Oil goes into our sealed transformer through one opening in the cover, which a relief valve then closes. You are designing the neck between cover and valve.

Heights are from the cover's upper face. The cover is 5 mm steel with a 40.3 mm hole. The brim must be at 90: the oil gauge shows full at 70, and I want 20 mm above that. Any higher, and the valve comes too near the live high-voltage caps.

Valve and filling hose both have an M36 x 1.5 male end, 12 mm long. The valve is sealed by a rubber ring, 36 x 42 mm and 3 thick, to be squeezed by 20% when metal meets metal; the valve's flat underside is 45 mm across. Its spring and stem, 17 mm across, hang 37 mm below the brim.

Pressure runs from 39 kPa of suction to 30 kPa above the air's, with oil at up to 100 °C. Outdoors; 400 a year.

A tube 90 mm high with a thread at the top is best turned from thick pipe, here S235 of 48.3 mm outside and 34.1 inside. The bore is just under the 34.4 mm core of an M36 x 1.5 thread, so the socket is cut straight into it, and the valve's spring hangs in it with room to spare. Mill pipe may come with its wall 12.5% thin, though, which opens the bore to 35.9 and leaves hardly any thread: use only lengths whose bore gauges 34.6 or less.

The seal lies in a recess of the brim, 43 mm wide and 2.4 deep. A 3 mm ring is thus squeezed by 20%, and the valve then stops on the steel round it, so its torque can't crush the rubber. A recess much wider than 43 would leave the valve's 45 mm underside nothing to land on.

The thread ends 18 mm below the brim, 6 beyond the valve's end, so the valve seats before it bottoms.

At the foot a 40 mm spigot centres the neck in the cover. It is 4 mm long and ends 1 short of the cover's underside. The pipe's shoulder rests on the plate, where it is welded.

The part in CadQuery (millimetres):

```python
"""Filler neck."""

import cadquery as cq

EDGE_BREAK = 0.5
PIPE_D, PIPE_BORE = 48.3, 34.1  # the neck is cut from heavy DN 40 pipe
SPIGOT_D, SPIGOT_L = 40, 4  # centres it in the cover for welding
PORT_THREAD = 36
PORT_DEPTH = 18
SEAL_FITTED = 2.4
PORT_RECESS_D = 43
NECK_H = 90  # its brim lies 20 above the level at which the gauge shows full; its M36 x 1.5 socket also takes the filling hose

pipe = (
    cq.Workplane("XY")
    .circle(PIPE_D / 2)
    .extrude(NECK_H)
    .faces(">Z")
    .edges()
    .chamfer(EDGE_BREAK)
    .faces("<Z")
    .workplane()
    .circle(SPIGOT_D / 2)
    .extrude(SPIGOT_L)
    .faces("<Z")
    .edges()
    .chamfer(EDGE_BREAK)
)

result = (
    pipe.faces(">Z")
    .workplane()
    .cboreHole(PIPE_BORE, PORT_THREAD, PORT_DEPTH)
    .faces(">Z")
    .workplane()
    .hole(PORT_RECESS_D, SEAL_FITTED)
)
```
